Circuit boards weighing about 0.2 kg in all need a carrier inside a dry tube of 100 mm bore. Distances run forward from the inner face of the tube's rear cap; heights are from the axis. The cap offers two M3 threads, 42 mm either side and 6.5 mm up. On top go a control board (holes 90 x 66 mm, centred at 105) and a computer (58 x 49 mm, at 235); a modem hangs below (56 x 38 mm, at 140). All stand on press-in posts with 4.2 mm shanks. A camera mount takes two M3 press nuts, also 4.2 mm, at 323.5 and 335.5, 7 mm to port, on a surface 4 mm below the axis. A guide plate supports the free end between 312.5 and 317.5; from 320 on, the bore is only 72 mm. Leads cross between top and bottom near 32 and 182. Make 50 a year.

A flat sheet with two folded ears does the whole job, so the tray is laser-cut from 2 mm 5052-H32, which folds without cracking. It is 94 mm wide and lies 4 to 6 mm below the axis, where its corners clear the 100 mm bore by 2.6 mm.

The ears are 11 mm wide and stand at the outer edges, where the cap has its threads. The space between them stays open for the leads that come through the cap. Their inner bend radius equals the sheet's thickness.

At 312 mm the tray steps in to a tongue 70 mm wide. The tongue passes through the guide plate and into the 72 mm bore with 0.5 mm to spare at its corners. The guide holds the free end, so the ears needn't carry the tray as a cantilever.

Two openings of 14 x 64 mm lie behind the control board and between it and the computer, and let the leads through. They leave 15 mm of sheet on each side.

CAD program (OpenSCAD, mm):

```openscad
// Tray. Hangs on the rear cap by two ears; its tongue lies in the guide.
//
// x runs forward from the tube's middle, so the cap's inner face is at x = -160; +y is port, and z is up from the axis.

$fn = 96;
eps = 0.01;

CLEAR_3 = 3.4;
BOTH = [-1, 1];
CORNERS = [for (sx = BOTH, sy = BOTH) [sx, sy]];  // stern starboard, stern port, bow starboard, bow port
MAIN_HALF = 190;
CAP_T = 10;
SPIGOT = 30;
DOME_RIM = 9.5;
DOME_X = MAIN_HALF + CAP_T + DOME_RIM;
TRAY_T = 2;
TRAY_TOP = -4;
TRAY_HALF = 47;
TRAY_TONGUE = 35;
TRAY_X = [-MAIN_HALF + SPIGOT, 152, 182];  // ears, shoulder, front
EAR_W = 11;
EAR_TOP = 12;
EAR_HOLE = [42, 6.5];
POST_D = 4.2;
COMPUTER_X = 75;
COMPUTER_HOLES = [58, 49];
CONTROL_X = -55;
CONTROL_HOLES = [90, 66];
MODEM_X = -20;
MODEM_HOLES = [56, 38];
TRAY_WAY = [14, 64];
TRAY_WAY_R = 5;
TRAY_WAY_X = [-128, 22];
MOUNT_SCREW_X = [-46, -34];

// An outline from its half on the +y side.
function mirrored(half) =
    concat(half, [for (i = [len(half) - 1 : -1 : 0]) [half[i][0], -half[i][1]]]);

function grid(pitch, x = 0, y = 0) =
    [for (c = CORNERS) [x + c[0] * pitch[0] / 2, y + c[1] * pitch[1] / 2]];

function arc(centre, r, from, to, steps = 24) =
    [for (i = [0 : steps]) let (a = from + (to - from) * i / steps)
        centre + r * [cos(a), sin(a)]];

TOP_POSTS = grid(CONTROL_HOLES, CONTROL_X);
COMPUTER_POSTS = grid(COMPUTER_HOLES, COMPUTER_X);
MODEM_POSTS = grid(MODEM_HOLES, MODEM_X);
MOUNT_SCREWS = [for (x = MOUNT_SCREW_X) [DOME_X + x, 7]];
TRAY_BACK = TRAY_X[0] + 3 * TRAY_T;

ears = TRAY_X[0];
shoulder = TRAY_X[1];
front = TRAY_X[2];
bottom = TRAY_TOP - TRAY_T;
bend = ears + 2 * TRAY_T;

module plate() {
    translate([0, 0, bottom])
        linear_extrude(TRAY_T)
            difference() {
                polygon(mirrored([
                    [TRAY_BACK, TRAY_HALF - EAR_W],
                    [bend, TRAY_HALF - EAR_W],
                    [bend, TRAY_HALF],
                    [shoulder - 12, TRAY_HALF],
                    [shoulder, TRAY_TONGUE],
                    [front - 4, TRAY_TONGUE],
                    [front, TRAY_TONGUE - 4]
                ]));
                for (x = TRAY_WAY_X)
                    translate([x, 0])
                        offset(r = TRAY_WAY_R)
                            square(TRAY_WAY - 2 * [TRAY_WAY_R, TRAY_WAY_R], center = true);
                for (p = concat(TOP_POSTS, COMPUTER_POSTS, MODEM_POSTS, MOUNT_SCREWS))
                    translate(p)
                        circle(d = POST_D);
            }
}

module ear() {
    centre = [bend, TRAY_TOP + TRAY_T];
    rotate([90, 0, 0])
        linear_extrude(EAR_W)
            polygon(concat(
                [[ears + TRAY_T, EAR_TOP], [ears, EAR_TOP]],
                arc(centre, 2 * TRAY_T, 180, 270),
                [[bend + eps, bottom], [bend + eps, TRAY_TOP]],
                arc(centre, TRAY_T, 270, 180)
            ));
}

difference() {
    union() {
        plate();
        for (y = [TRAY_HALF, EAR_W - TRAY_HALF])
            translate([0, y, 0])
                ear();
    }
    for (s = BOTH)
        translate([ears - eps, s * EAR_HOLE[0], EAR_HOLE[1]])
            rotate([0, 90, 0])
                cylinder(d = CLEAR_3, h = TRAY_T + 2 * eps);
}
```
